We need a finger wheel for setting a bathroom scale to zero, 100,000 a year. The user reaches it under the edge of the glass, which lies 37 mm from the wheel's axis, often with wet hands.

Measure heights from the wheel's underside, which rests on a 9 mm collar. The wheel is pressed on a steel screw whose knurl is 5.6 mm in diameter and 6 mm long, with crests that bite 0.2 mm. The channel floor is 2 mm below, and the channel's walls come within 21.7 mm of the axis. A screw head to one side sinks to 7.1 mm under overload.

An 8 mm spring post comes down the screw, and the wheel must stop its foot at 7.6 mm. Turning takes about 25 N·mm, which should feel like less than 5 N. One turn shifts the reading by 11.4 kg, so single kilograms must be easy to set.

A large rim makes the setting both light and fine. At 38 mm diameter it clears the channel walls by 2.7 mm, needs 25 / 19 = 1.3 N, and moves 10.5 mm at the rim for each kilogram.

I mould it in white acetal, which stands damp and is tough enough for a press fit on a knurl. The body is 6 mm high, below the sinking screw head, and cored from underneath to leave 2 mm walls at rim, web and hub. The bore is 5.56 mm, so the knurl's crests cut their own grip.

Only the hub rises further, to 7.6 mm, where its 9.4 mm end face takes the whole foot of the post as the lower stop.

For wet fingers the rim has 72 fine flutes, 0.3 mm deep. They run out at the top and follow the rim's draft of about 1 degree, so the wheel leaves a plain two-part mould.

CAD program (FreeCAD, mm):

```python
"""Zero wheel. The knurl's crests bite 0.2 into the bore. The hub on top is the spring post's lower stop."""

import math

import FreeCAD as App
import Part
from FreeCAD import Vector

PAD_H = 8
BASE_T = 2
FLOOR_Z = PAD_H + BASE_T
WHEEL_D, WHEEL_H, WHEEL_WALL, FLUTES = 38, 6, 2, 72
ZERO_PITCH = 0.8
COLLAR_H = 2
KNURL_D = 5.6
ZERO_TURNS = 1.5  # each way
PILLAR_Z = 22
CHANNEL_T = 1.2
DECK_Z = FLOOR_Z + CHANNEL_T


def profile(points):
    """A face in the XZ plane through the corners (x, z) or (x, z, radius)."""
    corners = [Vector(p[0], 0, p[1]) for p in points]
    rounds = []  # start, end and arc of each corner
    for i, p in enumerate(points):
        corner = corners[i]
        if len(p) == 2:
            rounds.append((corner, corner, []))
            continue
        radius = p[2]
        back = (corners[i - 1] - corner).normalize()
        ahead = (corners[(i + 1) % len(corners)] - corner).normalize()
        inward = (back + ahead).normalize()
        half = back.getAngle(ahead) / 2
        setback = radius / math.tan(half)
        start, end = corner + back * setback, corner + ahead * setback
        middle = corner + inward * (radius / math.sin(half) - radius)
        rounds.append((start, end, [Part.Arc(start, middle, end).toShape()]))
    edges = []
    for i, (start, end, arc) in enumerate(rounds):
        edges += [Part.LineSegment(rounds[i - 1][1], start).toShape()] + arc
    return Part.Face(Part.Wire(edges))


r, bore, w, h = WHEEL_D / 2, KNURL_D / 2 - 0.02, WHEEL_WALL, WHEEL_H
hub = PILLAR_Z - ZERO_TURNS * ZERO_PITCH - DECK_Z - COLLAR_H
wheel = profile([  # cored from below
    (bore, 0), (bore + w, 0), (bore + w + 0.1, h - w, 0.6), (r - w - 0.1, h - w, 0.6), (r - w, 0), (r, 0), (r - 0.12, h, 1),
    (bore + w, h, 0.5), (bore + w - 0.1, hub), (bore, hub),
]).revolve(Vector(0, 0, 0), Vector(0, 0, 1), 360)
flute = Part.makeCone(0.6, 0.72, h, Vector(r + 0.3, 0, 1.2))
flutes = [  # a fine knurl for the fingertip
    flute.rotated(Vector(0, 0, 0), Vector(0, 0, 1), i * 360 / FLUTES) for i in range(FLUTES)
]

result = wheel.cut(flutes)
Part.show(result)
```
